This link joins a robot's roll joint (axis x) to its wrist joint (axis y); the axes cross at the origin, and leads run inside. Behind, it bolts to a reducer output at x = -143.5 mm (Ø45 pilot, eight M3 on Ø34, put in from the front) within a Ø68 lip seal; in front, it carries a wrist 84 mm wide between a reducer (Ø56 body, Ø73 flange seated at y = -59, six M4 on Ø65) and a Ø65 bearing with its seal, from y = 48 to 63.5. A motor 40 mm square and 87 long lies crosswise at x = -96, its plate on y = -65 with M4 at ±7 and ±26 mm; covers close both sides. The leads come through a sleeve screwed into the root (Ø14 seat, two M3 on Ø21.2); a tie holds them and a lug earths the casting, each with an M4 in the face at y = 65. Behind the root stands the elbow's Ø93 end, at x = -151.5 and bored Ø76. For zeroing, the elbow has a mark toward -y, and the wrist a Ø3 pin 54 mm ahead of its axis. The root bears 9 N m at rest and 100 N m in a crash; 400 a year, splashes.

Hollow, forked and open on both sides, this is a casting's shape, and 400 a year suit sand moulds with cores. A356 brought to T6 keeps it light. Stress doesn't set the 4.5 mm wall: 100 N m puts about 2 MPa into the top and bottom walls, which are 130 mm wide. Pouring does.

The fork is 90 mm wide inside, 3 mm clear of the wrist on each side, since its cheeks stay raw. A 3 mm ledge stops the seal. Reducer and bearing seats are bored in line from the far side, so the wrist can't bind.

The eight root screws would be out of reach behind the fork's web, so the web has a Ø42 hole that passes their heads, 39.5 mm over all; a ribbed plug then closes it against splashes. Under these heads 8 mm of metal is left. Both side faces are milled at y = ±65; one carries the motor plate, and both take the covers.

The part in CadQuery (millimetres):

```python
"""Forearm. Origin where J4, the roll joint, and J5, the wrist joint, cross; J3 is the elbow's joint, behind them."""

import math
import cadquery as cq

FOREARM = 239  # J3 to the wrist centre, along J4
WALL, STOCK = 4.5, 1.5  # castings: wall, and stock on machined faces
DRAFT = math.tan(math.radians(1))
LEAD_IN, BLEND = 0.5, 3
FORK_GAP = 3  # between a fork's raw cheek and the machined end of the link in it
CLEAR_M3 = 3.4
PIN_D = 3
GAUGE_GROOVE = 3.175
TIE_EYE, TIE_HEAD = 8.8, 4.6  # screw-eye cable tie
BRANCH_D = 9


def polar(r, angle, centre=(0, 0)):
    return centre[0] + r * math.cos(math.radians(angle)), centre[1] + r * math.sin(math.radians(angle))


def bolt_circle(d, count, start=0):
    return [polar(d / 2, start + 360 * k / count) for k in range(count)]


OUTPUT_PILOT = 2
SEAL_BACK = 3.5
SHAFT_PROUD = 1
J4_BODY, J4_OUTPUT, J4_OUTPUT_FACE, J4_OUT_HOLES = 54, 45, 19, bolt_circle(34, 8)
J5_OUTER, J5_BODY, J5_HOLES = 73, 56, bolt_circle(65, 6, 30)
J5_CENTRES = 96
SMALL_SLOTS = (7, 26)

SEAL_LEDGE = FORK_GAP + 3
STUB_OUTER, STUB_WIDTH, STUB_SEAL = 65, 7, 8
STUB_LEDGE = 63.5  # bore of the shoulder on which the seal stops
SMALL_HOUSING = SEAL_LEDGE + STUB_SEAL + 0.5 + STUB_WIDTH - FORK_GAP  # of seal and bearing, from the cheek's inner face
OUTPUT_GRIP = 8
MARK_WIDTH = 2.381  # zero marks
RIM = 6.5
ELBOW_NOSE = 87.5
NOSE_R = 46.5
J4_SEAT = 76.5
FOREARM_ROOT, J4_FACE = ELBOW_NOSE + 1 - FOREARM, J4_SEAT + J4_OUTPUT_FACE - FOREARM
J4_SEAL_D, J4_SPIGOT = 68, (74, 1.5)
SLEEVE_SEAT, SLEEVE_FLANGE, SLEEVE_HOLES = 14, 27.5, bolt_circle(21.2, 2, 90)
FOREARM_SIDE, FOREARM_FORK, FOREARM_HALF, FOREARM_NOSE = 65, 45, 46.5, (5.5, 43.5)
FOREARM_SADDLE = ((-130, 0), 68, 98)
FOREARM_SCREWS = [(x, s * z) for x, z in ((-113, 42.8), (-52, 41.3), (-13.5, 40.7)) for s in (-1, 1)]
WEB_HOLE, WEB_SEAT = 42, -61  # the way to the J4 output screws
J5_SEAT = -59
FOREARM_TIE, FOREARM_EARTH = (-50, -(BRANCH_D / 2 + TIE_HEAD + TIE_EYE / 2)), (-66, 31)
WRIST_BOSS = FOREARM_FORK - FORK_GAP
WRIST_PIN = (54, 0)
ORIGIN = [(0, 0)]


def across(y):
    """The plane at y, in which a side view (x, z) is drawn."""
    return cq.Workplane("XZ", origin=(0, y, 0))


def along(x):
    """The plane at x, in which an end view (y, z) is drawn."""
    return cq.Workplane("YZ", origin=(x, 0, 0))


def post(view, spots, radius, a, b):
    """Round bosses from a to b."""
    base = view(a)
    length = base.plane.toLocalCoords(view(b).plane.origin).z
    return base.pushPoints(spots).circle(radius).extrude(length)


def cone(view, centre, radius, tip, a, b):
    """A round boss from a to b, tapering to the radius tip."""
    plane = view(a).plane
    way = view(b).plane.origin - plane.origin
    return cq.Workplane(obj=cq.Solid.makeCone(radius, tip, abs(b - a), plane.toWorldCoords(centre), way))


def bore(view, spots, d, mouth, floor):
    """Round holes, cut from just outside the mouth."""
    return post(view, spots, d / 2, mouth + math.copysign(0.3, mouth - floor), floor)


def seat(view, d, mouth, floor):
    """A bored seat on the axis, with a lead-in."""
    out = math.copysign(1, mouth - floor)
    lead_in = cone(view, (0, 0), d / 2 + LEAD_IN + 0.3, d / 2 - 0.5, mouth + out * 0.3, mouth - out * (LEAD_IN + 0.5))
    return bore(view, ORIGIN, d, mouth, floor).union(lead_in)


def new_edges(body, *parts):
    """The edges of body that lie on no edge of the parts it was made from."""
    old = cq.Compound.makeCompound([edge for part in parts for edge in part.edges().vals()])
    return body.edges().filter(lambda e: old.distance(cq.Vertex.makeVertex(*e.positionAt(0.5).toTuple())) > 0.01)


def spool(centre, root, reach, half, wall=0):
    """The gap of a fork: a saddle of radius root round the crosswise motor, which opens to the fork's half width at radius reach."""
    return (
        cq.Workplane("XY")
        .moveTo(reach, 0)
        .ellipseArc(reach - root + wall, half + wall, 90, 270, startAtCurrent=False)
        .lineTo(260, -half - wall)
        .lineTo(260, half + wall)
        .close()
        .revolve(360, (0, 0, 0), (0, 1, 0))
        .rotate((0, 0, 0), (0, 1, 0), 150)
        .translate((centre[0], 0, centre[1]))
    )


def nose_point(by, angle):
    return polar(FOREARM_NOSE[1] - by, angle, (FOREARM_NOSE[0], 0))


def blade(y, by=0):
    """Side view of a forearm cover."""
    n, a, b, c, d, e, f = top = [*[nose_point(by, turn) for turn in (0, 30, 58, 88)], (-113, FOREARM_HALF - by), (-126 + 0.7 * by, 40.5 - 0.7 * by), (-133 + by, 27)]
    _, ma, mb, mc, md, me, mf = [(x, -z) for x, z in top]
    return (
        across(y)
        .moveTo(*ma)
        .threePointArc(n, a)
        .threePointArc(b, c)
        .lineTo(*d)
        .threePointArc(e, f)
        .lineTo(*mf)
        .threePointArc(me, md)
        .lineTo(*mc)
        .threePointArc(mb, ma)
        .close()
    )


def forearm_side(y, by=0):
    (x, z), half = nose_point(by, 88), FOREARM_HALF - by
    return (
        across(y)
        .moveTo(x, -z)
        .threePointArc(nose_point(by, 0), (x, z))
        .lineTo(-113, half)
        .lineTo(-160, half)
        .lineTo(-160, -half)
        .lineTo(-113, -half)
        .close()
    )


def forearm_flare(wall=0):
    """The round root, which widens to the covers."""
    back, r = FOREARM_ROOT - J4_SPIGOT[1] - STOCK, NOSE_R - wall
    points = [(back, 0), (back, r), (FOREARM_ROOT + 1.5 + wall / 2, r), (-136 + wall, 62.5 - wall / 2), (-133.5 + wall, 71.5), (-117 + wall, 85), (60, 85), (60, 0)]
    return cq.Workplane("XY").polyline(points).close().revolve(360, (0, 0, 0), (1, 0, 0)).rotate((0, 0, 0), (1, 0, 0), 45)


def forearm_form():
    side = FOREARM_SIDE + STOCK
    # with draft from the parting at y = 0
    sections = [forearm_side(y, DRAFT * (abs(y) - side)).val() for y in (-side, 0, side)]
    block = cq.Workplane(obj=cq.Solid.makeLoft(sections, True))
    flare = forearm_flare()
    body = new_edges(block.intersect(flare), block, flare).fillet(BLEND)
    gap = spool(*FOREARM_SADDLE, FOREARM_FORK)
    body = new_edges(body.cut(gap), body, gap).fillet(BLEND)
    return body.union(cone(across, nose_point(-1.5, 0), 5, 4.2, -FOREARM_FORK - 1, -56))  # J5 zero boss


def forearm_room():
    wall = J4_FACE + OUTPUT_GRIP + STOCK
    side = FOREARM_SIDE - WALL
    room = (
        forearm_side(-side, WALL)
        .extrude(-2 * side)
        .intersect(cq.Workplane("XY").box(-40 - wall, 140, 120).translate(((wall - 40) / 2, 0, 0)))
        .intersect(forearm_flare(WALL + 0.5))
        .union(blade(-FOREARM_SIDE - 20, RIM - 0.5).extrude(-2 * (FOREARM_SIDE + 20)))
        .cut(spool(*FOREARM_SADDLE, FOREARM_FORK, WALL))
    )
    for s in (-1, 1):
        room = room.cut(post(across, FOREARM_SCREWS, 5, s * (FOREARM_SIDE - 17), s * (FOREARM_SIDE + 21)))
    motor_pads = (
        across(-FOREARM_SIDE - STOCK)
        .pushPoints([(-J5_CENTRES, -34), (-J5_CENTRES, 34)])
        .rect(26, 24)
        .extrude(-9 - STOCK)
        .edges("|Y")
        .fillet(3)
    )
    earth_length = FOREARM_HALF - FOREARM_EARTH[1]
    earth_boss = (
        across(FOREARM_SIDE - 13)
        .center(FOREARM_EARTH[0], FOREARM_EARTH[1] + earth_length / 2)
        .slot2D(earth_length + 11, 11, 90)
        .extrude(-13 - STOCK)
    )
    return (
        room
        .cut(post(across, ORIGIN, 41, -40, J5_SEAT - STOCK))
        .cut(post(across, ORIGIN, STUB_OUTER / 2 + 6.5, 40, FOREARM_FORK + SMALL_HOUSING))
        .cut(post(across, [FOREARM_TIE], 5.5, 35, FOREARM_SIDE + STOCK))
        .cut(motor_pads)
        .cut(post(along, ORIGIN, WEB_HOLE / 2 + 6, WEB_SEAT - 8, WEB_SEAT + 8))
        .cut(earth_boss)
        .union(post(along, ORIGIN, WEB_HOLE / 2 - STOCK, WEB_SEAT - 12, WEB_SEAT + 8))
        .union(post(across, ORIGIN, J5_BODY / 2 - STOCK, 2 - FOREARM_FORK, -FOREARM_SIDE))
        .union(post(across, ORIGIN, STUB_LEDGE / 2 - STOCK, FOREARM_FORK - 2, FOREARM_SIDE))
    )


def make_forearm():
    body = forearm_form().cut(forearm_room())

    # spigot end and spigot
    end = FOREARM_ROOT - J4_SPIGOT[1]
    body = body.cut(along(end).rect(2 * NOSE_R + 4, 2 * NOSE_R + 4).extrude(-STOCK - 0.3))
    body = body.cut(along(end - 0.3).circle(NOSE_R + 3).circle(J4_SPIGOT[0] / 2).extrude(J4_SPIGOT[1] + 0.3))

    # the seats of the hollow reducer's output and of the cable sleeve
    relief, top = J4_FACE + SHAFT_PROUD + 0.5, J4_FACE + OUTPUT_GRIP + STOCK
    body = (
        body
        .cut(seat(along, J4_SEAL_D, end, J4_FACE - SEAL_BACK))
        .cut(bore(along, ORIGIN, J4_BODY + 4, J4_FACE - SEAL_BACK, J4_FACE - OUTPUT_PILOT))
        .cut(seat(along, J4_OUTPUT, J4_FACE - OUTPUT_PILOT, J4_FACE))
        .cut(bore(along, ORIGIN, SLEEVE_FLANGE - 1.5, J4_FACE, relief))
        .cut(seat(along, SLEEVE_SEAT, relief, top + 0.5))
        .cut(bore(along, SLEEVE_HOLES, 3, relief, top))
        .cut(bore(along, J4_OUT_HOLES, CLEAR_M3, J4_FACE, top))
    )

    # plug seat, web hole and seat of the output screws
    body = (
        body
        .cut(bore(along, ORIGIN, WEB_HOLE + 6, WEB_SEAT + 6, WEB_SEAT))
        .cut(bore(along, ORIGIN, WEB_HOLE, WEB_SEAT, WEB_SEAT - 9))
        .cut(bore(along, ORIGIN, WEB_HOLE - 1, top + 0.5, J4_FACE + OUTPUT_GRIP))
    )

    # rims and cover screws
    for s in (-1, 1):
        rim = across(s * FOREARM_SIDE).center((52 - 140) / 2, 0).rect(52 + 140, 2 * FOREARM_HALF + 6).extrude(-s * (STOCK + 0.3))
        body = body.cut(rim).cut(bore(across, FOREARM_SCREWS, 3, s * FOREARM_SIDE, s * (FOREARM_SIDE - 8)))

    # J5 reducer and motor plate
    u, v = SMALL_SLOTS
    plate_screws = [(-J5_CENTRES + a * u, b * v) for a in (-1, 1) for b in (-1, 1)]
    body = (
        body
        .cut(bore(across, ORIGIN, J5_OUTER + 1, -FOREARM_SIDE, J5_SEAT))
        .cut(seat(across, J5_BODY, J5_SEAT, 2 - FOREARM_FORK))
        .cut(bore(across, J5_HOLES, 4, J5_SEAT, J5_SEAT + 10.1))
        .cut(bore(across, plate_screws, 4, -FOREARM_SIDE, 9 - FOREARM_SIDE))
    )

    # far bearing seat and ledge of the seal
    body = (
        body
        .cut(seat(across, STUB_OUTER, FOREARM_FORK + SMALL_HOUSING, WRIST_BOSS + SEAL_LEDGE))
        .cut(bore(across, ORIGIN, STUB_LEDGE, WRIST_BOSS + SEAL_LEDGE, WRIST_BOSS + FORK_GAP - STOCK - 0.5))
    )

    # J4 zero mark
    mark = across(-NOSE_R - 5.3).center(FOREARM_ROOT + 1.5, 0).slot2D(5 + MARK_WIDTH, MARK_WIDTH).extrude(-6.3)

    # At zero, a gauge pin that lies in the groove is in line with the next link's hole or pin.
    near, far = -FOREARM_FORK - 13, 1 - FOREARM_FORK
    groove = (
        along(WRIST_PIN[0] - GAUGE_GROOVE / 2)
        .center((near + far) / 2, WRIST_PIN[1])
        .slot2D(far - near + GAUGE_GROOVE, GAUGE_GROOVE)
        .extrude(GAUGE_GROOVE / 2 + PIN_D / 2 + 0.3)
    )

    # tie and earth screws
    tie_screws = bore(across, [FOREARM_TIE, FOREARM_EARTH], 4, FOREARM_SIDE, FOREARM_SIDE - 8)
    return body.cut(mark).cut(groove).cut(tie_screws)


result = make_forearm()
```
